A camera and an echo sounder hang below the boat's bow beam, the sounder in the water. Design what holds them.

Datum: the beam's underside at its aft edge, on the centre line; x across, y aft, z up.

- Beam: 30 mm deep, y = -30 to 0. Two M5 bolts come down at x = ±20, y = -15, with nuts below.
- Camera: 36 wide, 28 deep, 70 high, 85 g, facing forward. Its back is at y = -3 and its top at z = -24. M4 threads in its back at x = 0, z = -36 and -72.
- Sounder: 34 wide, 40 deep, 24 high, 55 g. Its back is at y = -3, with M4 threads at x = ±9, z = -136.
- The stowed sampling arm ends at y = 9, z = -44. The sonde beside it starts at x = -27.

Water drag reaches 15 N aft, about 110 mm below the beam. Fresh and brackish water; the frame around it is polished. 100 a year.

Both instruments have their backs in one plane, so a single flat leg can carry them, folded at the top to lie under the beam. One laser cut and one bend make it.

The bracket is 3 mm stainless 316, polished like the frame. Its lower end stands in the water, and brackish water pits 304, most of all in the crevice behind the sounder. 316 resists this better but isn't immune, so the bracket needs a rinse with fresh water after each trip. The leg is 36 mm wide, as wide as the camera, and 146 mm long, which backs the sounder almost to its lower edge. Drag bends it most at the fold: 15 N x 110 mm on 54 mm³ is 31 MPa.

The top flange is 30 mm deep, the full beam. It widens to 56 mm to take the bolts at ±20. The wide part stops 9 mm short of the leg's aft face, so only the 36 mm strip passes through the bend.

The leg's aft face is at y = 0. That leaves 9 mm to the stowed arm, enough for the low heads of M4 screws put in from behind. Tumbling breaks the edges before polishing.

The model, in FreeCAD:

```python
"""Camera bracket, polished stainless 316, to be rinsed with fresh water after each trip. z = 0 is its top, y = 0 the aft face of its leg."""

import math

import FreeCAD as App
import Part
from FreeCAD import Vector

AFT = Vector(0, 1, 0)
CLEAR = {3: 3.4, 4: 4.5, 5: 5.5, 8: 9}  # clearance holes
FLOAT_Z = 172
FLOAT_T = 110
CLOTH = 1
MOUNT_H = 14
FLOAT_TOP = FLOAT_Z + FLOAT_T / 2
TUBE = 30
BEAM_YS = (-160, 138)
MAST_BOLT_XS = (-20, 20)
RAIL_Z = FLOAT_TOP + CLOTH + MOUNT_H + TUBE / 2
BEAM_Z = RAIL_Z + TUBE
MAST_W, MAST_T, MAST_FLANGE, MAST_FLANGE_W, MAST_L, MAST_Y = 36, 3, 30, 56, 146, -145
CAMERA_SCREW_ZS = (236, 200)
SOUNDER_Z = 136
SOUNDER_SCREW_XS = (-9, 9)
MAST_TOP = BEAM_Z - TUBE / 2


def bent(x, flange, length, thickness):
    """The section of a strip with a flange and a leg, bent at an inside radius of one thickness."""
    t = thickness
    c = -2 * t  # y and z of the bend's centre
    k = math.sqrt(0.5)

    def p(y, z):
        return Vector(x, y, z)

    return Part.Face(Part.Wire([
        Part.makeLine(p(-flange, 0), p(c, 0)),
        Part.Arc(p(c, 0), p(c + 2 * t * k, c + 2 * t * k), p(0, c)).toShape(),
        Part.makeLine(p(0, c), p(0, -length)),
        Part.makeLine(p(0, -length), p(-t, -length)),
        Part.makeLine(p(-t, -length), p(-t, c)),
        Part.Arc(p(-t, c), p(c + t * k, c + t * k), p(c, -t)).toShape(),
        Part.makeLine(p(c, -t), p(-flange, -t)),
        Part.makeLine(p(-flange, -t), p(-flange, 0)),
    ]))


MAST_HOLES = [*((0, z) for z in CAMERA_SCREW_ZS), *((x, SOUNDER_Z) for x in SOUNDER_SCREW_XS)]

t = MAST_T
strip = bent(-MAST_W / 2, MAST_FLANGE, MAST_L, t).extrude(Vector(MAST_W, 0, 0))
flange = Part.makeBox(MAST_FLANGE_W, MAST_FLANGE - 3 * t, t, Vector(-MAST_FLANGE_W / 2, -MAST_FLANGE, -t))
bracket = strip.fuse(flange).removeSplitter()

holes = [Part.makeCylinder(CLEAR[5] / 2, t, Vector(x, BEAM_YS[0] - MAST_Y, -t)) for x in MAST_BOLT_XS]
holes += [Part.makeCylinder(CLEAR[4] / 2, t, Vector(x, -t, z - MAST_TOP), AFT) for x, z in MAST_HOLES]
bracket = bracket.cut(holes)

result = bracket
Part.show(result)
```
